Needed: the rear end of a servo motor's housing, 10,000 a year. It holds the shaft's rear bearing and carries the position encoder. Sizes are in mm, rearward from the joint with the frame.

- Frame: 129 across, bore 118 H7, with an O-ring in its mouth.
- Four M5 bolts at (57.5, 34.5) and its quarter turns clamp this part to the frame; their heads bear on it.
- Bearing 20 × 47 × 14, from -4.5 to 9.5. It must slide as the motor warms, without its outer ring turning. A spring washer 39 × 46 behind it needs 2 of room.
- Encoder: flat seat at 21; pilot 49.92 diameter, 4 long; an O-ring between diameters 74 and 78; four M4 × 16 screws on a 90 circle, the first at 56°, through a flange 6.5 thick.
- An 18 diameter coupling turns on the axis.
- Power leads arch back to 1.5, out to radius 56.5.
- Radial load 265 N; about 100 °C; coolant outside.

The part needs a cored hub, a raised seat and blind bosses, so it is die cast in A380 and turned from both sides.

The bearing bore is 47.03, which lets the ring slide. A recess 49.3 in diameter and 2.15 wide holds an O-ring that grips the outer ring against creep. The bore's floor is at 11.5, which leaves the spring washer its 2.

The encoder seat is a cross 88 over its arms. It is wide enough for the O-ring and screws, and leaves the M5 heads free on the 14 thick rim. Inside, the metal is cored to a wall of about 4, which also gives the leads their room. Ribs tie the hub to the four M4 bosses, where the screws engage 9.5.

Bearing bore and encoder pilot are cut in separate chuckings. The coupling between shaft and encoder has to take up that small offset.

The part in build123d (millimetres):

```python
"""Rear shield."""

from functools import cache
from math import cos, radians, sin, tan
from build123d import *

STOCK = 0.5  # left on faces that are machined
DRAFT, CORE_DRAFT, ROOT_R = 1, 2, 0.6
RIB = 3.5
EDGE_BREAK = 0.4  # what facing leaves of the chamfer that is cast round a face's open rim
SLIP = 0.03
SHIELD_PLAY = 0.01  # H7/h6: the shields' spigots centre the rotor in the stator
LEAD_IN = 0.5
CLEARANCE = {2.5: 2.7, 3: 3.4, 4: 4.5, 5: 5.5}
PITCH = {2.5: 0.45, 3: 0.5, 4: 0.7, 5: 0.8}
FLANGE = 130
FLANGE_CORNERS = 165
FRAME_AT = 16
FLAT_W, HOLLOW_R, EDGE_R = 84, 13, 1.5
GROOVE_W = 3
GROOVE_DEPTH = 2.2
BORE_D = 118
SPIGOT_L, SPIGOT_ID = 4.5, 114
CORD_ROOM = 1.15
TIE_AT = (57.5, 34.5)
TIE_M = 5
LOBE_CORES = (  # pockets in the shields' lobes, which the frame's ends cover
    [(61.8, -13, 1), (59.2, -13.5, 1), (54.5, -28.5, 20), (46, -39.5, 1.2), (61.8, -39.5, 2)],
    [(61.8, 13, 1), (59.2, 13.5, 1), (53.6, 29.3, 1.2), (61.8, 29.3, 1.2)],
    [(52.2, 30.8, 1), (52.2, 39.5, 1.2), (45.8, 39.5, 1)],
)
REAR_T = 14
SEAT_W, SEAT_ARM, SEAT_H, SEAT_R = 88, 69, 7, 4
SEAT_TOP = REAR_T + SEAT_H
REAR_BEARING = (20, 47, 14, 28.6)
REAR_HUB_D = 56
WAVE_ROOM = 2
CREEP_RING_AT, CREEP_RING_W = 1.5, 2.15  # an O-ring keeps the floating outer ring from turning in the warm shield
REAR_FLOOR = REAR_BEARING[2] - SPIGOT_L + WAVE_ROOM
COVER_PCD, COVER_ANGLE, COVER_M, COVER_THREAD = 90, 56, 4, 10.8
BASE_PILOT_D = 50
BASE_PILOT_L = 4


def polar(radius, angle):
    return radius * cos(radians(angle)), radius * sin(radians(angle))


def swung(point, angle):
    """A point, with any corner radius it has, turned about the axis."""
    c, s = cos(radians(angle)), sin(radians(angle))
    return (point[0] * c - point[1] * s, point[0] * s + point[1] * c, *point[2:])


def around(points, count):
    return [swung(point, 360 * k / count) for k in range(count) for point in points]


TIE_BOLTS = around([TIE_AT], 4)
COVER_SCREWS = around([polar(COVER_PCD / 2, COVER_ANGLE)], 4)
LOBE_POCKETS = [[swung(corner, angle) for corner in lobe] for lobe in LOBE_CORES for angle in range(0, 360, 90)]


def rounded(before, corner, after):
    """Where a corner (x, y, radius) leaves its sides, and the middle of its arc; a sharp corner is one point."""
    at = Vector(*corner[:2])
    if len(corner) == 2:
        return [at]
    back, on = (Vector(*before[:2]) - at).normalized(), (Vector(*after[:2]) - at).normalized()
    half = radians(back.get_angle(on)) / 2
    leg, sag = corner[2] / tan(half), corner[2] / sin(half) - corner[2]
    return [at + back * leg, at + (back + on).normalized() * sag, at + on * leg]


def outline(corners, plane=Plane.XY):
    """A face through corners (x, y), or (x, y, radius) where they are rounded."""
    if sum(a[0] * b[1] - a[1] * b[0] for a, b in zip(corners, [*corners[1:], corners[0]])) < 0:
        corners = corners[::-1]
    bends = [rounded(corners[k - 1], corner, corners[(k + 1) % len(corners)]) for k, corner in enumerate(corners)]
    with BuildSketch(plane) as sketch:
        with BuildLine():
            add([Edge.make_line(bends[k - 1][-1], bend[0]) for k, bend in enumerate(bends)])
            add([Edge.make_three_point_arc(*bend) for bend in bends if len(bend) > 1])
        make_face()
    return sketch.sketch


def section(corners):
    """Half the section of a round shape, through corners (r, z)."""
    return outline(corners, Plane.XZ)


def circles(places, d, plane):
    with BuildSketch(plane) as sketch:
        with Locations(*places):
            Circle(d / 2)
    return sketch.sketch


def level(z):
    return Plane.XY.offset(z)


def tap_drill(m):
    return m - PITCH[m]


def drilled_depth(m, thread):
    return thread + 1.6 * PITCH[m]


def blind_thread(m, thread):
    """What drill and tap take out below z = 0; the thread is plain, at its major diameter."""
    r, depth = tap_drill(m) / 2, drilled_depth(m, thread)
    with BuildPart() as hole:
        revolve(section([(0, 0), (m / 2, 0), (m / 2, -thread), (r, -thread), (r, -depth), (0, -depth - r * tan(radians(20)))]))
    return hole.part


def cross(across, arm, hollow, edge, grooves=()):
    """Corners of a square with hollowed corners; each flat may have grooves."""
    a, b, floor = across / 2, arm / 2, across / 2 - GROOVE_DEPTH
    flat = []
    for y in sorted([*grooves, *(-g for g in grooves)]):
        low, high = y - GROOVE_W / 2, y + GROOVE_W / 2
        flat += [(a, low, 0.5), (floor, low, 1), (floor, high, 1), (a, high, 0.5)]
    return around([(a, -b, edge), *flat, (a, b, edge), (b, b, hollow)], 4)


def ribs(angles, inner, outer, z):
    with BuildSketch(level(z)) as sketch:
        with Locations(*[Rot(0, 0, angle) * Pos((inner + outer) / 2, 0) for angle in angles]):
            Rectangle(outer - inner, RIB)
    return sketch.sketch


def beyond(profile, r=None, z=None):
    """The room that a turned profile leaves: closed toward a radius, or toward an end if one is given."""
    (r0, z0), (r1, z1) = profile[0][:2], profile[-1][:2]
    return section([*profile, (r, z1), (r, z0)] if z is None else [*profile, (r1, z), (r0, z)])


SPIGOT_R, SWING = (BORE_D - SHIELD_PLAY) / 2, FLANGE_CORNERS / 2 + 1
FRONT_SPIGOT = [(SPIGOT_R - 2 * LEAD_IN, FRAME_AT + SPIGOT_L + LEAD_IN), (SPIGOT_R, FRAME_AT + SPIGOT_L - LEAD_IN), (SPIGOT_R, FRAME_AT), (SWING, FRAME_AT)]
REAR_SPIGOT = [(r, FRAME_AT - z) for r, z in FRONT_SPIGOT]
REAR_BORE_R = (REAR_BEARING[1] + SLIP) / 2  # the rear bearing floats
REAR_BORE = [(REAR_BORE_R + 2 * LEAD_IN, -SPIGOT_L - LEAD_IN), (REAR_BORE_R, LEAD_IN - SPIGOT_L), (REAR_BORE_R, REAR_FLOOR)]
SEAT_FLOOR = SEAT_TOP - BASE_PILOT_L - 0.5
SEAT_BORE = [(BASE_PILOT_D / 2 + 2 * LEAD_IN, SEAT_TOP + LEAD_IN), (BASE_PILOT_D / 2, SEAT_TOP - LEAD_IN), (BASE_PILOT_D / 2, SEAT_FLOOR)]
REAR_HOLE_D = 26


@cache
def rear_casting():
    """The rear shield as it leaves the die, which parts at the joint face."""
    bore, seat, roof = REAR_BEARING[1] / 2 - STOCK, BASE_PILOT_D / 2 - STOCK, REAR_T - 4
    with BuildPart() as casting:
        extrude(outline(cross(FLANGE, FLAT_W + 1, HOLLOW_R, EDGE_R + 0.5), level(-STOCK)), REAR_T + STOCK, taper=DRAFT)
        fillet(casting.edges().group_by(Axis.Z)[-1], 1.2)
        extrude(outline(cross(SEAT_W, SEAT_ARM, 1, SEAT_R), level(REAR_T)), SEAT_H + STOCK, taper=CORE_DRAFT)
        fillet(casting.edges(Select.LAST).group_by(Axis.Z)[0], ROOT_R)
        chamfer(casting.edges().group_by(Axis.Z)[-1], STOCK + EDGE_BREAK)
        # Spigot, the room behind the winding, and the cored hub
        extrude(circles([(0, 0)], 2 * SPIGOT_R + 1.2, level(-STOCK)), STOCK - SPIGOT_L, taper=3 * DRAFT)
        fillet(casting.edges(Select.LAST).group_by(Axis.Z)[-1], ROOT_R)
        revolve(beyond([(SPIGOT_ID / 2, -SPIGOT_L), (SPIGOT_ID / 2 - 0.6, roof, 2), (REAR_HUB_D / 2, roof)], r=0), mode=Mode.SUBTRACT)
        under_seat = around([(SEAT_W / 2 - 4, -19, 3), (SEAT_W / 2 - 4, SEAT_ARM / 2 - 4, 2), (SEAT_ARM / 2 - 7, SEAT_ARM / 2 - 4, 3)], 4)
        extrude(outline(under_seat, level(roof)), SEAT_FLOOR - roof, taper=2 * CORE_DRAFT, mode=Mode.SUBTRACT)
        fillet(casting.edges(Select.LAST).group_by(Axis.Z)[-1], ROOT_R)
        extrude(circles([(0, 0)], REAR_HUB_D + 1.5, level(SEAT_FLOOR)), -SEAT_FLOOR - SPIGOT_L, taper=CORE_DRAFT)
        fillet(casting.edges(Select.LAST).group_by(Axis.Z)[-1], ROOT_R)
        revolve(beyond([
            (bore + 0.2, -SPIGOT_L), (bore - 0.3, REAR_FLOOR - STOCK, ROOT_R), (REAR_HOLE_D / 2 + 0.3, REAR_FLOOR - STOCK),
            (REAR_HOLE_D / 2, SEAT_FLOOR + STOCK), (seat - 0.15, SEAT_FLOOR + STOCK, ROOT_R), (seat + 0.15, SEAT_TOP + STOCK),
        ], r=0), mode=Mode.SUBTRACT)
        extrude(ribs(range(COVER_ANGLE, 360, 90), REAR_HUB_D / 2 - 1, COVER_PCD / 2, SEAT_FLOOR + 0.5), 7 - SEAT_FLOOR, taper=CORE_DRAFT)
        extrude(circles(COVER_SCREWS, 8, level(SEAT_FLOOR + 0.5)), 6 - SEAT_FLOOR, taper=CORE_DRAFT)
        extrude(circles(COVER_SCREWS, COVER_M - 0.9, level(SEAT_TOP + STOCK)), -9, taper=CORE_DRAFT, mode=Mode.SUBTRACT)
        for pocket in LOBE_POCKETS:
            extrude(outline(pocket, level(-STOCK)), roof + STOCK, taper=CORE_DRAFT, mode=Mode.SUBTRACT)
            fillet(casting.edges(Select.LAST).group_by(Axis.Z)[-1], ROOT_R)
        extrude(circles(TIE_BOLTS, TIE_M, level(-STOCK)), REAR_T + STOCK, taper=CORE_DRAFT, mode=Mode.SUBTRACT)
    return casting.part


with BuildPart() as shield:
    add(rear_casting())
    revolve(beyond(REAR_SPIGOT, z=-2 * SPIGOT_L), mode=Mode.SUBTRACT)
    revolve(beyond(REAR_BORE, r=0), mode=Mode.SUBTRACT)
    extrude(circles([(0, 0)], REAR_BEARING[1] + 2 * CORD_ROOM, level(CREEP_RING_AT)), CREEP_RING_W, mode=Mode.SUBTRACT)
    revolve(beyond(SEAT_BORE, r=0), mode=Mode.SUBTRACT)
    split(bisect_by=level(SEAT_TOP), keep=Keep.BOTTOM)
    with Locations(*TIE_BOLTS):
        Hole(CLEARANCE[TIE_M] / 2)
    with Locations(level(SEAT_TOP)), Locations(*COVER_SCREWS):
        add(blind_thread(COVER_M, COVER_THREAD), mode=Mode.SUBTRACT)

result = shield.part
```
